We need a pin that ends the shoulder travel of a robot arm. It stands in an aluminium casting wall 55 mm thick, 112 mm from the shoulder axis, and carries a urethane buffer tube 32 mm outside and 19 mm long, bored to suit.

Take the wall's front face as zero. The arm's dog strikes the buffer between 4 and 19 mm in front of it, and the arm itself sweeps past at 23 mm. From 18 mm deep, a pocket for the gearbox comes within 20 mm of the pin's centre. The rear of the wall is reachable with a punch.

The drive can push with 1,500 N m, which must leave the pin straight. A crash at full speed brings about 360 J. The pin may then be scrapped, but it must not snap or ruin the casting, and a fitter must be able to change it on site. Each arm has two, so 3,000 a year.

The pin has two jobs, so it has two diameters. The neck, 17 mm, is the part that gives. At 1,500 N m it takes 13.4 kN, 11.5 mm in front of the wall. At the end of its 3 mm root radius that is 680 MPa, below the roughly 750 MPa yield of quenched and tempered 42CrMo4. In a crash it bends by somewhat under 30° and stays whole, because this steel is tough.

The foot, 30 mm by 36 mm long, protects the aluminium. Its edge pressure at peak torque is about 106 MPa, and a 17 mm foot would give 1.8 times that. It leaves 5 mm of wall to the gearbox pocket. The neck starts 16 mm down the hole, which gives it length to bend without standing further out.

It is turned from bar bought at full strength. The foot is then ground to 30.05 mm for a press fit, put in chilled. It ends 52 mm deep, so a small hole through the last 3 mm lets a punch drive it out.

The part in FreeCAD (millimetres):

```python
"""J2 stop pin."""

import math
import FreeCAD as App
import Part
from FreeCAD import Vector

LEAD_IN = 0.5
BUFFER_HEIGHT = 19
STOP_FOOT_D = 30
J2_NECK_D = 17
J2_NECK_IN = 16
J2_PIN_IN = 52


def stop_pin(foot_d, under, shoulder, neck_d, root, top):
    """The half section of a stop pin: its foot, and its neck with a radius at the root."""
    foot, neck = foot_d / 2, neck_d / 2
    mid = root * (1 - math.sqrt(0.5))
    foot_side = Part.makePolygon([
        Vector(0, 0, under),
        Vector(foot - 1, 0, under),
        Vector(foot, 0, under + 1),
        Vector(foot, 0, shoulder - LEAD_IN),
        Vector(foot - LEAD_IN, 0, shoulder),
        Vector(neck + root, 0, shoulder),
    ])
    root_arc = Part.Arc(
        Vector(neck + root, 0, shoulder),
        Vector(neck + mid, 0, shoulder + mid),
        Vector(neck, 0, shoulder + root),
    ).toShape()
    neck_side = Part.makePolygon([
        Vector(neck, 0, shoulder + root),
        Vector(neck, 0, top - 1),
        Vector(neck - 1, 0, top),
        Vector(0, 0, top),
        Vector(0, 0, under),
    ])
    return Part.Face(Part.Wire(foot_side.Edges + [root_arc] + neck_side.Edges))


pin = stop_pin(STOP_FOOT_D + 0.05, -J2_PIN_IN, -J2_NECK_IN, J2_NECK_D, 3, BUFFER_HEIGHT)

result = pin.revolve(Vector(0, 0, 0), Vector(0, 0, 1), 360)
Part.show(result)
```
